- One of two side plates of a hollow fork blade that carries loads on a handling robot.
- Datum: y rearward from the mast's front face, z up from the carriage's middle.
- Two 30 mm cross shafts at y −200, z ±42. The fork slides along them by hand. Spacer sleeves, 44 mm outside, lie between the cheeks on both shafts.
- The cheeks stand 25 mm apart. A 25 × 5 mm strip closes the top between them, its upper face at z 71, where the load rests.
- Loads stop against the carriage at y −230; the blade must reach at least 500 mm ahead of that.
- Fixtures bolt through the blade with M8 screws.
- Load on one cheek: 550 N at y −526, allowing for an off-centre load.
- Rain, mud and knocks. 120 a year.

Two thin plates set on edge are much stiffer than a solid bar of the same weight. Each cheek is 5 mm S355. The blade is 47 mm deep, and its highest stress lies just ahead of the heel: 550 N × 0.2 m / 1,840 mm³ = 60 MPa, without counting the top strip.

From there the lower edge drops steeply to a 26 mm radius round the lower shaft, so the heel is deep where the shafts push and pull. About 11 mm of metal remains round the 30.5 mm shaft holes. Their 0.5 mm of play lets the fork slide by hand.

The tip lies at y −791, which gives 561 mm ahead of the stop, and it is rounded and tapered from below so that it enters easily. Six 10 mm holes, 82 mm apart near mid-depth, take fixtures where they weaken the plate least. Each M8 screw needs a spacer tube 25 mm long between the cheeks, put in from the open underside; fully tightened without one, it would bend them inward. The cheek is flat and symmetrical in thickness, so one laser-cut shape serves on both sides of both forks.

The part in FreeCAD (millimetres):

```python
"""Fork cheek, drawn lying flat: x and y here are the brief's y and z, and z is the thickness."""

import math
import FreeCAD as App
import Part
from FreeCAD import Vector

PLATE_Y = -158
PLATE_T = 12
SC_H = 30
BAR_D = 30
BAR_Z = 42
BAR_Y = PLATE_Y - PLATE_T - SC_H
FORK_T = 5
FORK_BORE = BAR_D + 0.5
FORK_TOP, FORK_LOW, FORK_TIP, FORK_HEEL_R = 71, 24, -791, 26
FORK_HOLES = [(-707 + 82 * k, 47) for k in range(6)]
FORK_HOLE_D = 10


def heading(a, b):
    return math.degrees(math.atan2(b[1] - a[1], b[0] - a[0]))


def closed(turns):
    """A face from (start, middle, end) of each arc, joined by straight lines."""
    edges = []
    for (a, m, b), (following, _, _) in zip(turns, turns[1:] + turns[:1]):
        if (b - a).Length > 1e-6:
            edges.append(Part.Arc(a, m, b).toShape())
        if (following - b).Length > 1e-6:
            edges.append(Part.LineSegment(b, following).toShape())
    return Part.Face(Part.Wire(edges))


def belt(circles):
    """The outline that runs anticlockwise round circles (x, y, radius); a negative radius is hollow."""
    normals = [math.radians(heading(a, b)) - math.acos((a[2] - b[2]) / math.dist(a[:2], b[:2])) for a, b in zip(circles, circles[1:] + circles[:1])]
    turns = []
    for k, (x, y, r) in enumerate(circles):
        sweep = (normals[k] - normals[k - 1]) % math.tau - (math.tau if r < 0 else 0)
        angles = [normals[k - 1] + sweep * f for f in (0, 0.5, 1)]
        turns.append(tuple(Vector(x + r * math.cos(a), y + r * math.sin(a), 0) for a in angles))
    return closed(turns)


def holes(points, d):
    """Cylinders for round holes through the cheek."""
    return [Part.makeCylinder(d / 2, FORK_T + 2, Vector(x, y, -1)) for x, y in points]


BAR_PLACES = [(BAR_Y, -BAR_Z), (BAR_Y, BAR_Z)]
FORK_BACK, FORK_SPINE_TIP = BAR_Y + FORK_HEEL_R, FORK_TIP + 15

outline = belt([(FORK_TIP + 8, 54, 8), (-752, FORK_LOW + 6, 6), (-328, FORK_LOW - 15, -15), (BAR_Y, -BAR_Z, FORK_HEEL_R), (FORK_BACK - 8, FORK_TOP - 8, 8), (FORK_SPINE_TIP, FORK_TOP, 0)])
cheek = outline.extrude(Vector(0, 0, FORK_T))
cheek = cheek.cut(holes(BAR_PLACES, FORK_BORE) + holes(FORK_HOLES, FORK_HOLE_D))

result = cheek
Part.show(result)
```
